Main frame of a tracked pool robot; 20,000 a year. Datum: robot centre at floor level; x travel, y across, z up, in mm.

- Bottom plate: z 17, holes (±98, ±145)
- Sealed motor unit: underside z 81, holes (±46.5, ±120), 5 mm dowels (46.5, ±102)
- Rollers, 94 across, with 55 mm sleeves at y ±156 to ±171: axes x ±170, z 47
- Centre brush, 69 across: z 34.5, in 18 mm bushes from y ±132.5 to ±140.5, held by caps from below: seats z 34.5, holes (±18, ±141); its 12 mm pinion shaft also runs in the wall at y 150
- Track pulleys: z 126, 19 mm journals
- Idler bushing: z 69, 10.6 bore, y 159.7 to 172.3; 425 N at y 167 if the brush jams
- Guide wheels: (±69, z 109), 19.2 mm bore
- Side plates: seats y ±178, holes (±131, z 39) and (±69, z 109)
- Foam side floats, pressed on 10 mm pegs on both sides: x ±60 and ±88, z 50
- Upper shell: holes (±95, z 123)
- Lid hinges: (±152, z 92), 6 mm pins
- Two filter cassettes: x ±87.5, 308 long, or 319 over the keys at their ends, lifted out upward
- 150 N lift through the shell; chlorinated water, sand

Almost every axis is located from this part, so I make it one piece. At this volume an ABS moulding can include the posts and bearings, and it sits out of the sun, so it needs nothing dearer.

It is a tub, 240 x 326 mm at the floor, with 3.2 mm walls that open upward by 0.55 degrees. A tunnel 108 mm wide crosses the middle: the brush runs below its roof and the motor unit stands on top. The side walls step in to y 150 to make room for the gears. Slides form the outsides of sides and ends.

The idler's load needs care. Its stud is 10.4 mm at the tip and thickens toward the wall. Webs support it up to y 159.4, which leaves a lever of 7.6 mm: 425 x 7.6 = 3,200 N mm, or about 27 MPa.

The guide wheels run on hollow posts, which carry on outward to locate the side plates. Curved saddles hold the rollers until those plates are on.

The part in CadQuery (millimetres):

```python
"""Chassis."""

from math import cos, radians, sin, tan
import cadquery as cq

WALL = 2.5
DRAFT = 1
DEEP_DRAFT = 0.6
PLAY = 0.3  # running and sliding fits, wide enough to shed sand
SLIP = 0.2  # keyed pieces that are pushed together by hand
PILOT = {2.9: 2.3, 3.5: 2.8, 4.2: 3.3}  # cored holes for thread-forming screws
CLEAR = {2.9: 3.5, 3.5: 4.1, 4.2: 4.8}
BOSS = {2.9: 6.2, 3.5: 7.5, 4.2: 8.8}
ROLLER_X = 170
ROLLER_Z = 47
GUIDE_X = 69
GUIDE_Z = 109
RIM_Y = (173, 196.5)
AXLE_D = 12
BUSH_D = 18
TUBE_D = 50
SLEEVE_D = TUBE_D + 5
MODULE, PULLEY_TEETH, IDLER_TEETH, PINION_TEETH = 1.5, 47, 29, 17
GEAR_Y = (162, 172)
CENTRE_Z = 34.5
IDLER_Z = CENTRE_Z + MODULE * (PINION_TEETH + IDLER_TEETH) / 2
DRIVE_Z = IDLER_Z + MODULE * (IDLER_TEETH + PULLEY_TEETH) / 2
IDLER_STUD, IDLER_RING, IDLER_RIB_X, IDLER_HUB_Y = 10.4, (14, 18.8), 28, 160  # the idler's stud, the thrust ring round it and the rib that braces them
JOURNAL_D = 19
GUIDE_POST_D, GUIDE_Y, POST_END = 19, (173.8, 196.5), 204
PLATE_SEAT_Y = 178
LOW_SCREW = (131, 39)
PLATE_SCREWS = [(s * x, z) for x, z in (LOW_SCREW, (GUIDE_X, GUIDE_Z)) for s in (1, -1)]
SHELL_Y = 175.3
SHELL_SCREWS = [(95, 123), (-95, 123)]
HINGE_X, HINGE_Z, HINGE_D, HINGE_Y, LID_OPEN = 152, 92, 6, 170.8, 32
HINGE_SHOULDER = 167.6
LOBE_X = 124
LOBE_Z = 51
CASSETTE_X = 87.5
SEATED_Z = 100
FRAME_Y = 152.5
KEY_Y = 159.7
KEY_W = (15, 4)
TUB_X, TUB_Y, FLOOR_Z, TUB_WALL, SIDE_TOP, END_TOP = 120, 163.2, 17, 3.2, 182, 219
BAY_X, BAY_Y, BAY_TOP = 41, 150, 165
TUNNEL_X, TUNNEL_Y, TUNNEL_Z = 54, 134, 72.5
HOLDER_X, HOLDER_Y = 18, 141
SHELF_X, SHELF_Z, TIP_RIB_X, CHEEK_Y = 62, 194.5, 55.7, 160
DECK = [(120, 132), (161, 101), (176, 98), (176, 95.5), (160, 98.6), (120, 128.8)]  # the guard over each roller
BOTTOM_SCREWS = [(sx * 98, sy * 145) for sx in (1, -1) for sy in (1, -1)]
FLOAT_PEG_X = 74
FLOAT_PEG_Z = 50
FLOAT_PEGS = (-14, 14)
SADDLE_R, SADDLE_ARC = SLEEVE_D / 2 + 1.4, (75, 230)  # holds a roller against its tracks until the side plates are on
TUNNEL_VENT, GUARD_VENTS = (30, 38), [(125, y) for y in (-110, 0, 110)]
BOX_Z = 84
BOX_COVER_T = 3
BOX_MOUNTS = [(sx * 46.5, sy * 120) for sx in (1, -1) for sy in (1, -1)]
BOX_DOWELS, DOWEL_D = [(46.5, 102), (46.5, -102)], 5
XY = cq.Plane.named("XY")
YZ = cq.Plane.named("YZ")
NEAR = cq.Plane.named("XZ")
FAR = cq.Plane((0, 0, 0), (-1, 0, 0), (0, 1, 0))
SIDES = (NEAR, FAR)


def outline(corners):
    """A closed wire through the corners (x, y, radius)."""
    points, turns = [cq.Vector(*c[:2]) for c in corners], []
    for k, (p, c) in enumerate(zip(points, corners)):
        a, b = (points[k - 1] - p).normalized(), (points[(k + 1) % len(points)] - p).normalized()
        half, r = a.getAngle(b) / 2, c[2] if len(c) > 2 else 0
        turns.append((p + a * (r / tan(half)), p + (a + b).normalized() * (r / sin(half) - r), p + b * (r / tan(half))) if r else (p,))
    wire = cq.Workplane("XY").moveTo(turns[-1][-1].x, turns[-1][-1].y)
    for turn in turns:
        wire = wire.lineTo(turn[0].x, turn[0].y)
        if len(turn) == 3:
            wire = wire.threePointArc((turn[1].x, turn[1].y), (turn[2].x, turn[2].y))
    return wire.close()


def winding(corners):
    return 1 if sum(a[0] * b[1] - a[1] * b[0] for a, b in zip(corners, corners[1:] + corners[:1])) > 0 else -1


def inset(corners, by):
    """The outline with every side moved inward."""
    hand, points, out = winding(corners), [cq.Vector(*c[:2]) for c in corners], []
    for k, (p, c) in enumerate(zip(points, corners)):
        a, b = (p - points[k - 1]).normalized(), (points[(k + 1) % len(points)] - p).normalized()
        moved = p + cq.Vector(-a.y - b.y, a.x + b.x) * (hand * by / (1 + a.dot(b)))
        convex = 1 if a.cross(b).z * hand > 0 else -1
        out.append((moved.x, moved.y, max(c[2] - convex * by, 0.5) if len(c) > 2 and c[2] else 0))
    return out


def about_y(half):
    return half + [(-c[0], *c[1:]) for c in half[::-1] if c[0]]


def about_x(half):
    return half + [(c[0], -c[1], *c[2:]) for c in half[::-1] if c[1]]


def flip(corners, s):
    return [(s * c[0], *c[1:]) for c in corners]


def rect(x0, x1, y0, y1, r=0):
    return [(x0, y0, r), (x1, y0, r), (x1, y1, r), (x0, y1, r)]


def centred(x, y, r=0, at=(0, 0)):
    return rect(at[0] - x, at[0] + x, at[1] - y, at[1] + y, r)


def polar(r, angle, at=(0, 0)):
    return (at[0] + r * cos(radians(angle)), at[1] + r * sin(radians(angle)))


def turned(corners, angle, about=(0, 0), to=None):
    c, s, to = cos(radians(angle)), sin(radians(angle)), to or about
    return [(to[0] + (p[0] - about[0]) * c - (p[1] - about[1]) * s, to[1] + (p[0] - about[0]) * s + (p[1] - about[1]) * c, *p[2:]) for p in corners]


def prism(corners, start, end, plane=XY, draft=0):
    """The outline at start, extruded to end along the plane's normal; the draft narrows it toward end."""
    if draft < 0:
        return prism(inset(corners, abs(end - start) * tan(radians(draft))), end, start, plane, -draft)
    way = 1 if end > start else -1
    corners = [(c[0], way * c[1], *c[2:]) for c in corners]
    solid = outline(corners[::winding(corners)]).extrude(abs(end - start), taper=draft)
    base = cq.Plane(plane.toWorldCoords((0, 0, start)), plane.xDir, plane.zDir * way)
    return cq.Workplane(obj=solid.val().moved(cq.Location(base)))


def peg(at, d, start, end, plane=XY, draft=0):
    """A round pin, boss or hole of diameter d at start."""
    base, way = plane.toWorldCoords((*at, start)), plane.zDir * (1 if end > start else -1)
    length = abs(end - start)
    if draft:
        return cq.Workplane(obj=cq.Solid.makeCone(d / 2, d / 2 - length * tan(radians(draft)), length, base, way))
    return cq.Workplane(obj=cq.Solid.makeCylinder(d / 2, length, base, way))


def pilot(at, screw, start, end, plane=XY):
    """The cored hole for a thread-forming screw, from its mouth at start."""
    return peg(at, PILOT[screw], start, end, plane, DEEP_DRAFT)


def spun(corners, plane=XY, at=(0, 0)):
    """An outline of (radius, height) revolved about the plane's normal."""
    solid = cq.Workplane("XZ").polyline(corners).close().revolve(360, (0, 0, 0), (0, 1, 0))
    base = cq.Plane(plane.toWorldCoords((*at, 0)), plane.xDir, plane.zDir)
    return cq.Workplane(obj=solid.val().moved(cq.Location(base)))


def group(*shapes):
    """The shapes on one stack, for a single union or cut."""
    return cq.Workplane("XY").newObject([solid for shape in shapes for solid in shape.vals()])


def both(*shapes):
    """Each shape, and its twin half a turn round."""
    return group(*shapes, group(*shapes).rotate((0, 0, 0), (0, 0, 1), 180))


def lean(length, draft=DEEP_DRAFT):
    return length * tan(radians(draft))


def tub(wall=0):
    return prism(inset(centred(TUB_X, TUB_Y, 8), wall), FLOOR_Z + wall, 250, draft=-0.55)


def tub_hollows(wall=0):
    """The tunnel of the centre brush with a saddle at each end, the gear bay in each side wall, and the slot that vents the tunnel into it, seen from outside."""
    tunnel = prism(inset(centred(TUNNEL_X, TUNNEL_Y + 0.4, 4), -wall), 10, TUNNEL_Z + wall, draft=DEEP_DRAFT)
    step = prism(inset(rect(-HOLDER_X - 8, HOLDER_X + 8, 120, BAY_Y - TUB_WALL, 2), -wall), 10, CENTRE_Z + wall, draft=DRAFT)
    saddle = peg((0, CENTRE_Z), BUSH_D + 2 * wall, 120, BAY_Y - TUB_WALL - 0.5 + wall * 0.9, FAR).intersect(prism(centred(20, 200), CENTRE_Z - 1, 60))
    bay = prism(inset(about_y([(BAY_X + 3, 180), (BAY_X, BAY_Y, 3)]), -wall), 10, BAY_TOP + wall, draft=DEEP_DRAFT).intersect(
        prism(centred(90, BAY_TOP + 2 * wall - 0.6), BAY_Y - 9, 181, FAR, -DRAFT)
    )
    vent = prism(inset(rect(*TUNNEL_VENT, 120, BAY_Y + 2), -wall), 10, TUNNEL_Z + wall, draft=DEEP_DRAFT)
    return group(tunnel, both(step, saddle, bay, vent))


def above_rim(less=0):
    """All above the rim: the side walls are low but rise in the middle, the end walls rise under the lids."""
    rim = about_y([(122, END_TOP), (143, SIDE_TOP), (200, SIDE_TOP), (200, 300)])
    return prism([(y, z - less) for y, z in rim], -200, 200, YZ).cut(prism(about_y([(SHELF_X + 1, SIDE_TOP - 8), (SHELF_X, SHELF_Z)]), -210, 210, NEAR))


def lid_stop():
    """A T that stops the open lid, 44 from its hinge."""
    face, z = LOBE_X - 0.35, LOBE_Z + 7.5
    return turned([(face + x, z + y) for x, y in about_x([(0.1, 4.5), (-2.3, 4.5), (-2.3, 1.2), (-19, 1.2)])], -LID_OPEN, (HINGE_X, HINGE_Z))


def cheek_room():
    return prism(centred(210, CHEEK_Y - 1.2), 20, 141, draft=DEEP_DRAFT)


def idler_stud():
    """The stud of the idler: four webs tie it to its thrust ring, and a rib braces the ring against the thrust of the teeth."""
    at, (bore, outside), face = (0, IDLER_Z), IDLER_RING, IDLER_HUB_Y - PLAY
    top = face - PLAY
    slope = about_y([(IDLER_RIB_X, BAY_Y - 1), (IDLER_RIB_X, BAY_Y + 1.5), (12, top)])
    rib = prism(centred(IDLER_RIB_X, 1.1, at=at), top, BAY_Y, FAR, -DRAFT).intersect(prism(slope, IDLER_Z - 5, IDLER_Z + 5))
    webs = [prism(turned(centred(bore / 2 + 1, 1.2, at=at), angle, at), top, BAY_Y, FAR, -DRAFT) for angle in (45, -45)]
    return (
        peg(at, outside, face, BAY_Y, FAR, -DRAFT)
        .union(rib)
        .cut(peg(at, bore, face, BAY_Y + 0.7, FAR, DRAFT))
        .union(group(*webs))
        .union(peg(at, IDLER_STUD, GEAR_Y[1] + PLAY, BAY_Y, FAR, -DEEP_DRAFT))
    )


wall_y, cheek_y = TUB_Y - 1, CHEEK_Y
roller, (top, low) = (ROLLER_X, ROLLER_Z), SADDLE_ARC
cheek = [(TUB_X - 2, 24), (polar(SADDLE_R, low, roller)[0] - 3, 22, 2), polar(SADDLE_R - 1, low, roller), polar(SADDLE_R - 1, top, roller), (*polar(SADDLE_R + 7, top, roller), 3), (HINGE_X + 9, HINGE_Z + 9.2), (TUB_X - 1, 133)]
cheek_band = prism(centred(200, cheek_y + 1.4), 20, 140).cut(cheek_room())

outside = tub().cut(tub_hollows()).union(both(prism(DECK, -cheek_y, cheek_y, NEAR)))
for side in SIDES:
    for s in (1, -1):
        guide, r = (s * GUIDE_X, GUIDE_Z), GUIDE_POST_D / 2
        post = [(7.1, wall_y), (r + 1.5, wall_y), (r + 1.35, GUIDE_Y[0] - PLAY), (r + 0.05, GUIDE_Y[0] - PLAY), (r - 0.3, POST_END - 1), (r - 0.9, POST_END), (7.55, POST_END)]
        float_pegs = [
            peg(at, 10, 192, wall_y, side, -DEEP_DRAFT).cut(peg(at, 6.6, 193, TUB_Y + 0.4, side, DEEP_DRAFT))
            for at in [(s * FLOAT_PEG_X + x, FLOAT_PEG_Z) for x in FLOAT_PEGS]
        ]
        outside = (
            outside.union(
                prism(flip(cheek, s), 150, 170, side)
                .cut(peg((s * ROLLER_X, ROLLER_Z), 2 * SADDLE_R, 150, 170, side))
                .intersect(cheek_band)
            )
            .union(group(
                peg((s * HINGE_X, HINGE_Z), 11, cheek_y, HINGE_SHOULDER, side, DRAFT),
                prism(flip(lid_stop(), s), wall_y, HINGE_Y, side, DEEP_DRAFT),
            ))
            .union(peg((s * LOW_SCREW[0], LOW_SCREW[1]), BOSS[4.2], PLATE_SEAT_Y, cheek_y, side, -DEEP_DRAFT))
            .union(spun(post, side, guide))
            .union(peg(guide, BOSS[4.2], PLATE_SEAT_Y, wall_y, side, -DEEP_DRAFT))
            .union(group(*float_pegs))
        )
    outside = (
        outside.union(group(*[peg(at, BOSS[3.5], SHELL_Y - WALL - 0.4, wall_y, side, -DEEP_DRAFT) for at in SHELL_SCREWS]))
        .union(prism(rect(-SHELF_X - 5, SHELF_X + 5, SHELF_Z - WALL, SHELF_Z + 5), TUB_Y, 171.3, side, DRAFT))  # shelf that closes the pump's room against the shell
        .union(peg((0, DRIVE_Z), JOURNAL_D + 5, RIM_Y[0] - WALL - PLAY, BAY_Y, side, -DEEP_DRAFT))
    )
outside = (
    outside.union(peg((0, CENTRE_Z), AXLE_D + 5, GEAR_Y[0] - PLAY, BAY_Y, FAR, -DRAFT))  # the bearing close behind the pinion
    .union(idler_stud())
)

holder_screws = [(sx * HOLDER_X, sy * HOLDER_Y) for sx in (1, -1) for sy in (1, -1)]
room = (
    tub(TUB_WALL)
    .cut(tub_hollows(TUB_WALL))
    .cut(group(*[peg(at, 9.6, BOX_Z - BOX_COVER_T, TUNNEL_Z, draft=-DRAFT) for at in BOX_MOUNTS + BOX_DOWELS]))
    .cut(group(*[peg(at, BOSS[3.5], FLOOR_Z + 14, FLOOR_Z, draft=-DRAFT) for at in BOTTOM_SCREWS]))
    .cut(group(*[peg(at, BOSS[3.5], CENTRE_Z + 14, CENTRE_Z, draft=-DRAFT) for at in holder_screws]))
)
# Ribs that guide the bosses of the cassettes, and a narrow pair for the narrow key
ribs = [(KEY_W[0], way, 160) for way in (1, -1)] + [(KEY_W[1], -1, SEATED_Z)]
for half, way, top in ribs:
    x = half + PLAY + 0.6 + lean(top - FLOOR_Z, 0.55)
    room = room.cut(both(*[prism(centred(0.6, 6, at=(CASSETTE_X + s * x, way * (FRAME_Y + 8))), top, FLOOR_Z, draft=-0.55) for s in (1, -1)]))
# The foot of a lifted cassette bears on this rib when it is tipped against the end wall
room = room.cut(both(prism(centred(0.6, 3, at=(TIP_RIB_X, KEY_Y - 0.5)), SIDE_TOP + 1, FLOOR_Z, draft=-0.55)))

chassis = outside.cut(group(room, above_rim())).cut(both(prism(rect(TUNNEL_X + 6, TUB_X - 6, -136, 136, 5), FLOOR_Z - 1, FLOOR_Z + 4)))
# The rim is chamfered where the keys of the cassettes pass it
rim_chamfer = [(TUB_Y - 2.2, SIDE_TOP - 5), (TUB_Y + 0.9, SIDE_TOP + 1), (TUB_Y - 2.2, SIDE_TOP + 1)]
chassis = chassis.cut(both(*[prism(rim_chamfer, x - 21, x + 21, YZ) for x in (CASSETTE_X, -CASSETTE_X)]))
chassis = chassis.cut(group(
    *[peg(at, CLEAR[4.2], TUNNEL_Z - 1, BOX_Z) for at in BOX_MOUNTS],
    *[pilot(at, 3.5, FLOOR_Z, FLOOR_Z + 12.5) for at in BOTTOM_SCREWS],
))
# A hole and a slot for the dowels of the motor unit, and vents in the guards
chassis = chassis.cut(group(*[
    prism(centred(DOWEL_D / 2 + 0.05, DOWEL_D / 2 + long, DOWEL_D / 2, at), TUNNEL_Z + WALL, BOX_Z, draft=-DEEP_DRAFT)
    for at, long in zip(BOX_DOWELS, (0.05, 0.6))
]))
chassis = chassis.cut(both(*[peg(at, 6, 140, 118, draft=-DRAFT) for at in GUARD_VENTS]))
chassis = chassis.cut(group(*[pilot(at, 3.5, CENTRE_Z, CENTRE_Z + 12) for at in holder_screws]))
for side in SIDES:
    chassis = chassis.cut(group(
        *[pilot(at, 4.2, PLATE_SEAT_Y, TUB_Y + 0.5, side) for at in PLATE_SCREWS],
        *[pilot(at, 3.5, 175, 158, side) for at in SHELL_SCREWS],
    ))
    chassis = chassis.cut(group(
        *[peg((s * HINGE_X, HINGE_Z), HINGE_D + SLIP, cheek_y - 3, HINGE_Y, side, -DEEP_DRAFT) for s in (1, -1)],
        peg((0, DRIVE_Z), JOURNAL_D + PLAY, RIM_Y[0] - WALL, 145, side, DEEP_DRAFT),
    ))
axle_bore = [(0, 146), (AXLE_D / 2 + 0.18, 146), (AXLE_D / 2 + 0.34, GEAR_Y[0] - 0.9), (AXLE_D / 2 + 0.85, GEAR_Y[0] - PLAY), (0, GEAR_Y[0] - PLAY)]
chassis = chassis.cut(group(pilot((0, IDLER_Z), 4.2, 175, BAY_Y + 3, FAR), spun(axle_bore, FAR, (0, CENTRE_Z))))

result = chassis
```
